- The cross piece in a wheel's universal joint on a radio-controlled buggy. It lets the drive shaft bend up to 40° while turning the wheel.
- Datum: joint centre.
- Drive shaft: ends in a 9 mm ball with a 4.6 mm bore across it. A slot, 2.5 mm wide and 7.2 mm long, crosses the bore at right angles.
- Wheel axle: a cup with a 9.2 mm bore round the ball, and a hardened 2 mm pin across it. The pin passes through the slot and through this part.
- The shaft turns about this part's own axis, and this part turns about the pin.
- Torque: 1.75 N m, either way.
- Greased, but grit gets in.
- Yearly need: 12,000, four to a car.

This is a small pin with a hole across it: 4.5 mm in diameter, 0.1 mm under its bore, with a 2.1 mm hole for the 2 mm pin.

The bore's mouth lies sqrt(4.5² − 2.3²) = 3.87 mm from the centre. A length of 7 mm keeps both ends inside the ball, clear of the cup, and uses most of the bearing length there is.

On each side of the slot about 1.95 mm of barrel, inside the chamfer, bears on the bore. The two bearing areas are some 4.45 mm apart, so 1.75 N m puts 390 N on each, or 390/(4.5 × 1.95) = 44 MPa. That pressure is modest. The hole presses harder on the 2 mm pin: the torque pushes one way on one half of its 4.5 mm length and the other way on the other half. These halves are 2.25 mm apart, so each takes 1750/2.25 = 780 N, or 780/(2 × 2.25) = 173 MPa. Hardened steel bears that, but both places rub in grit, and the hole is likely to wear first. I choose 16MnCr5, turned, cross-drilled, case-hardened 0.3 mm and ground outside. The 1.2 mm left on each side of the hole keeps a tough core. Chamfers of 0.3 mm lead it into the bore.

CAD program (FreeCAD, mm):

```python
"""Barrel."""

import FreeCAD as App
import Part
from FreeCAD import Vector

bore = Part.makeCylinder(2.1 / 2, 2 * 3, Vector(-3, 0, 0), Vector(1, 0, 0))

barrel = Part.makeCylinder(2.25, 2 * 3.5, Vector(0, 0, -3.5))
rims = [e for e in barrel.Edges if isinstance(e.Curve, Part.Circle)]

result = barrel.makeChamfer(0.3, rims).cut(bore)
Part.show(result)
```
